Behind the bumper of a floor robot, two infrared line lasers light up obstacles. Each needs a clear window that seals the bumper's opening. Datum: the robot's centre and the floor.

The openings are 17.4 × 28 mm with 3 mm corners, centred 43.3 mm left and right of the middle and 46 mm up. They run straight fore and aft. The bumper's face is round there, 175.4 mm in radius, and nothing may stand proud of it.

Each laser sits 46 mm to the side and 147 mm ahead, and points 20° toward the middle. The part that holds it reaches 160.8 mm ahead within the window's width. In a collision the bumper moves back 4 mm.

The window must not bend the beam, and it should survive years of rubbing along furniture. 600,000 a year, left and right together.

A pane that followed the round bumper would act as a weak lens and would be the first thing to scrape. So the pane is flat and sunken, at the bottom of a short rectangular tube.

Its back lies 165.6 mm ahead of the centre. After the 4 mm stroke 0.8 mm still remains to the laser's holder. The pane is 1.2 mm thick. The tube's front is trimmed to radius 175.3 mm, just inside the bumper's face, so the pane lies from about 1 mm deep at its outer edge to 4.8 mm at its inner one.

The walls are 1.3 mm, and the beam passes the inner one by about 1 mm. The outside is 17.35 × 27.95 mm, a close fit for bonding.

The material is infrared-clear PC, injection moulded. Top and bottom are alike, so the same piece turned over fits the other side, and one mould serves both.

The model, in CadQuery:

```python
"""Laser window."""

from math import radians, sin
import cadquery as cq

DRAFT, DEEP = 1, 0.55  # degrees; tall walls take the smaller one
BODY_R = 176.5
BAND_R = 175.4
EYE_Z = 46
LASER_WINDOW = (18, 28)
LASER_ANGLE = 14.2

LASER_WINDOW_X = BODY_R * sin(radians(LASER_ANGLE))
LASER_PANE_Y = -165.6


def outline(i):
    return (
        cq.Sketch()
        .rect(LASER_WINDOW[0] - 0.65 - 2 * i, LASER_WINDOW[1] - 0.05 - 2 * i)
        .vertices()
        .fillet(3 - i)
    )


def make_laser_window():
    """A sunken pane of infrared-clear plastic, for the left side; turned over, it fits the right."""
    pane = (
        cq.Workplane("XZ", origin=(LASER_WINDOW_X, LASER_PANE_Y, EYE_Z))
        .placeSketch(outline(0))
        .extrude(BODY_R + LASER_PANE_Y, taper=DEEP)
    )
    pocket = (
        cq.Workplane("XZ", origin=(LASER_WINDOW_X, LASER_PANE_Y - 1.2, EYE_Z))
        .placeSketch(outline(1.3))
        .extrude(BODY_R + LASER_PANE_Y - 1.2, taper=-DRAFT)
    )
    band = cq.Workplane("XY").circle(BAND_R - 0.1).extrude(80)
    return pane.cut(pocket).intersect(band)


result = make_laser_window()
```
